A gland for armoured cable needs an inner wedge over which the fitter spreads the steel armour wires, 0.8 to 1.25 mm thick, while the inner sheath, up to 10 mm, runs through it. Take as zero the plane where an 18.7 mm socket meets its floor: the floor slopes forward at 30° off square to a 15.5 mm chamber, which holds a rubber rim (15.2 mm outside, 12 mm bore, 7 mm long) against a seat at 8.0 mm, and this part must squeeze that rim by about an eighth and keep 30 bar from blowing it inward; from behind, a ring with a 12° taper, 16.8 mm at its mouth and 6.1 mm long, presses the wires on with 7.9 kN. The wires' earth fault, 3 kA for one second, also passes through it to the socket, and the yearly need is 20,000.

The part wedges, lands, squeezes and conducts, so it is one piece of nickel-plated brass turned from round bar.

The gripping taper matches the ring's 12°. It is 10 mm long because the thickest wire holds the ring 3.2 mm back, and 3.2 + 6.1 mm of ring taper must still find cone beneath it. Five shallow grooves bite the wires.

An 18.5 mm flange slides in the socket and lands on a 30° shoulder, which carries both force and current into the floor. From there a short tail, 15.2 mm across, reaches just far enough to shorten the rubber rim by 0.86 mm before metal stops it.

A spigot, 12 mm across and 5.5 mm long, fills the rim's bore and backs it against the blast. Its tip is chamfered to enter the rubber. The 10.2 mm bore clears the largest sheath, leaves the spigot 0.9 mm of wall, and has both edges broken.

CAD program (FreeCAD, mm):

```python
"""Armour cone. Z points forward, to the rubber rim; z = 0 is the rear face of the flange, so the brief's zero lies at z = 1.94 when the cone has landed."""

import FreeCAD as App
import Part
from FreeCAD import Vector
from math import radians, tan

EDGE = 0.3
FUNNEL_ANGLE = radians(30)  # the chamfer on the spigot's tip, off the axis
FUNNEL_SLOPE = tan(FUNNEL_ANGLE)
FLOOR_SLOPE = tan(radians(30))  # as the socket's floor, which grips the cone harder than tightening drags the ring, so the cable is not twisted
RIM_BORE = 12
CLAMP_SLOPE = tan(radians(12))
CONE_FLANGE_D, CONE_FLANGE, CONE_D, CONE_LENGTH, CONE_BORE = 18.5, 2, 15.6, 10, 10.2
TAIL_D, TAIL_LENGTH = 15.2, 1.8  # the tail that presses the inner seal's rim
SPIGOT_D, SPIGOT_LENGTH = RIM_BORE, 5.5  # backs the rim from inside and shuts it in behind the seat, so that an explosion cannot blow it in beside a thin cable
GRIP_GROOVES, GRIP_PITCH, GRIP_WIDTH, GRIP_DEPTH = 5, 1.5, 0.6, 0.2  # grooves that bite the wires
TAIL_END = CONE_FLANGE + TAIL_LENGTH
SPIGOT_END = TAIL_END + SPIGOT_LENGTH
CONE_SHOULDER = [(CONE_FLANGE_D, CONE_FLANGE), (TAIL_D, CONE_FLANGE + (CONE_FLANGE_D - TAIL_D) / 2 * FLOOR_SLOPE)]
CONE_SPIGOT = [(TAIL_D, TAIL_END), (SPIGOT_D, TAIL_END), (SPIGOT_D, SPIGOT_END - EDGE / FUNNEL_SLOPE), (SPIGOT_D - 2 * EDGE, SPIGOT_END)]
CONE_OUTSIDE = [(CONE_D - 2 * CONE_LENGTH * CLAMP_SLOPE, -CONE_LENGTH), (CONE_D, 0), (CONE_FLANGE_D, 0), *CONE_SHOULDER, *CONE_SPIGOT]
CONE_INSIDE = [
    (CONE_BORE + 2 * EDGE, -CONE_LENGTH), (CONE_BORE, EDGE - CONE_LENGTH),
    (CONE_BORE, SPIGOT_END - EDGE), (CONE_BORE + 2 * EDGE, SPIGOT_END)]
GRIP_FLOORS = [(CONE_D - 2 * (n * GRIP_PITCH * CLAMP_SLOPE + GRIP_DEPTH), -n * GRIP_PITCH) for n in range(GRIP_GROOVES, 0, -1)]


def section(outline, back_to=0):
    """The half section between an outline and the axis, or another diameter."""
    corners = [(back_to, outline[0][1]), *outline, (back_to, outline[-1][1])]
    points = [Vector(d / 2, 0, z) for d, z in corners]
    return Part.Face(Part.makePolygon(points + points[:1]))


def revolve(face):
    """The solid that a half section sweeps in a full turn about the Z axis."""
    return face.revolve(Vector(0, 0, 0), Vector(0, 0, 1), 360)


cone = revolve(section(CONE_OUTSIDE))
cone = cone.cut(revolve(section(CONE_INSIDE)))
for d, z in GRIP_FLOORS:
    cone = cone.cut(revolve(section([(d, z), (d, z + GRIP_WIDTH)], CONE_FLANGE_D)))

result = cone
Part.show(result)
```
